In a robot's elbow, this piece carries the gearbox's torque into the next arm link. Datum: the gearbox's output face; distances run away from the gearbox.

- Output face: 148 mm across, with a recess 80 mm in diameter and 3 mm deep. Twelve M10 threads on a 116 mm circle start at 15°; an 8 mm dowel stands on that circle at 0°.
- Next link: a 206 mm bore that begins at 13 mm and is 32 mm deep. Twelve radial M8 screws enter at 29 mm, starting at 15°.
- A fixed rubber lip seal for a 206 mm shaft runs between 2 and 10.5 mm.
- A cable tube 51.06 mm in diameter is pressed into the middle, with its shoulder inside the recess, 2.5 mm behind the face.
- Peak torque: 1,274 N m.
- Outdoor dust and splashes.
- 40 a year.

Seal, link and gearbox must all run on one axis, so the flange is turned, from 6061-T6, and anodised against wear under the seal.

A single outside diameter of 205.94 mm serves twice: first as the seal's track, then as the spigot in the link. It ends 45 mm from the face, at the bottom of the link's bore.

A disc 16 mm thick bolts to the gearbox. A 2.5 mm pilot centres it in the recess and lengthens the 51 mm bore for the cable tube to 18.5 mm. At peak torque each M10 screw has to hold 1,274 / (12 x 0.058) = 1,830 N by friction.

Beyond the disc the piece is hollow, 182 mm inside, so the screws can be reached. The ring that remains is 12 mm thick and takes the M8 threads. Each radial screw carries 1,274 / (12 x 0.103) = 1,030 N.

Left open, the spigot's 0.06 mm play in the link would let splashes creep through to the link's inside. So a bead of sealant is laid round the bottom of the link's bore before the link goes on, and the 0.8 mm chamfer on the spigot's end leaves it room in the corner. The M8 screws go in with threadlocker, which also seals their threads.

The part in build123d (millimetres):

```python
"""Elbow output flange. The gearbox's output face lies at z = -35, and distances away from the gearbox run toward -z."""

import math
from types import SimpleNamespace as Sizes
from build123d import *

CUT = Mode.SUBTRACT
PITCH = {3: 0.5, 4: 0.7, 5: 0.8, 6: 1, 8: 1.25, 10: 1.5, 12: 1.75}  # ISO metric coarse
CLEAR = {3: 3.4, 4: 4.5, 5: 5.5, 6: 6.6, 8: 9, 10: 11, 12: 13.5}  # ISO 273 medium
LEAD = 0.8  # lead-in chamfer of bores and spigots
SLIP = 0.06  # play of a pilot, off the shaft
SEAM = 2  # running gap between two housings
LARGE = Sizes(
    name="Large", bore=60, shaft=70, in_d=82, in_pcd=70, in_m=5, in_screw=16, in_deep=8,
    torque=14, motor_d=150, stack=40, coil=7.5, gap_d=116, rotor_bore=98, rim=3, slots=36, poles=42, stack_z=14,
    hub_t=9, hub_d=105, can_d=176, can_z=67, plate_pcd=164, plate_m=5, plate_screw=25, bearing=(90, 115, 13),
    brake_d=138, brake_h=28, brake_pcd=126, brake_m=4, brake_screw=35, brake_bore=88, flats=86.1, tail_d=86,
    tube_bearing=(50, 80, 10), tube_d=55, stub_d=51, tube_bore=45, ring_t=6, reader_d=112, reader_pcd=104, reader_screw=16,
    board_d=176, board_t=2, board_hole=52, post=45, cable_post=25, lead_d=4, lead_r=69, notch=12, core_d=7, bus_d=6,
    terminal=(56, 26), lug_l=28, lug_z=11, lug_w=12, motor_plug_h=24.4, motor_pitch=5.7,
    plugs={"centre bus": (-28, -46), "branch bus": (58, 0), "motor": (-52, 52), "brake": (-18, -76), "encoder": (22, -58)})
SIZE_50 = Sizes(
    name="Elbow", input="wave generator", size=50, motor=LARGE, ratio=100, efficiency=0.65, rated=611, average=866, peak=1274, speed=96, od=214, flange_t=18, pcd=198, m=8, screw=40, body=174, depth=48,
    out_z=35, in_z=57, out_d=148, out_pcd=116, out_m=10, out_screw=30, dowel=8, can_t=8, pilot=185, ring=18,
    mouth=216, spigot=206, disc=16, land=11, socket=32, pin_m=8, pin_l=20, pins=12)


def sin(a):
    return math.sin(math.radians(a))


def cos(a):
    return math.cos(math.radians(a))


def circle_of(d, count, start=0):
    """Points (x, y) on a pitch circle."""
    return [(d / 2 * cos(start + 360 * k / count), d / 2 * sin(start + 360 * k / count)) for k in range(count)]


def turned(profile):
    """A body of revolution about z from (diameter, z) or (diameter, z, chamfer) corners."""
    corners, points = [Vector(p[0] / 2, p[1]) for p in profile], []
    for k, (p, here) in enumerate(zip(profile, corners)):
        beside = (corners[k - 1], corners[(k + 1) % len(corners)])
        points += [here + (other - here).normalized() * p[2] for other in beside] if len(p) > 2 else [here]
    with BuildPart(mode=Mode.PRIVATE) as body:
        with BuildSketch(Plane.XZ):
            with BuildLine():
                Polyline(*points, close=True)
            make_face()
        revolve(axis=Axis.Z)
    return body.part


def facing(at, normal):
    """A place whose z looks along the normal."""
    return Plane(at, z_dir=normal).location


def holes(places, d, deep, tapped=False):
    """Holes into the piece being built, down the -z of each place. A blind tapped hole runs on at its core size under the thread."""
    profile = [(0, 0), (d, 0), (d, -deep), (0, -deep)]
    if tapped:
        core, end = round(d - PITCH[d] + 0.01, 1), -deep - 2 * PITCH[d]
        profile[3:] = [(core, -deep), (core, end), (0, end - 0.3 * core)]
    with Locations(*places):
        add(turned(profile), mode=CUT)


def on_circle(d, count, z, start=0, way=1):
    """Places on a pitch circle that look up (way 1) or down (-1)."""
    return [facing((x, y, z), (0, 0, way)) for x, y in circle_of(d, count, start)]


def round_about(d, count, z):
    """Places round a cylinder that look outward, half a step off the x axis."""
    return [facing((x, y, z), (x, y, 0)) for x, y in circle_of(d, count, 180 / count)]


def seam_z(u):
    """The middle of the gap between a housing's neck and the next link."""
    return -u.out_z - u.land - SEAM / 2


u = SIZE_50

face, inside, end, shaft = -u.out_z, -u.out_z - u.disc, seam_z(u) - SEAM / 2 - u.socket, u.motor.shaft
rim, tube = u.spigot - 3 * u.pin_m, u.motor.stub_d
with BuildPart() as flange:
    # The chamfer on the spigot's far end leaves room for the bead of sealant at the bottom of the link's bore
    add(turned([(tube, face + 2.5, 0.5), (shaft + 10 - SLIP, face + 2.5, 0.5), (shaft + 10 - SLIP, face), (u.spigot - SLIP, face, LEAD), (u.spigot - SLIP, end, LEAD),
                (rim, end), (rim, inside), (tube, inside)]))
    holes(on_circle(u.out_pcd, 12, face, 15), CLEAR[u.out_m], u.disc)
    holes([Pos(u.out_pcd / 2, 0, face)], u.dowel + 0.1, u.disc)
    holes(round_about(u.spigot, u.pins, end + u.socket / 2), u.pin_m, 2 * u.pin_m)

result = flange.part
```
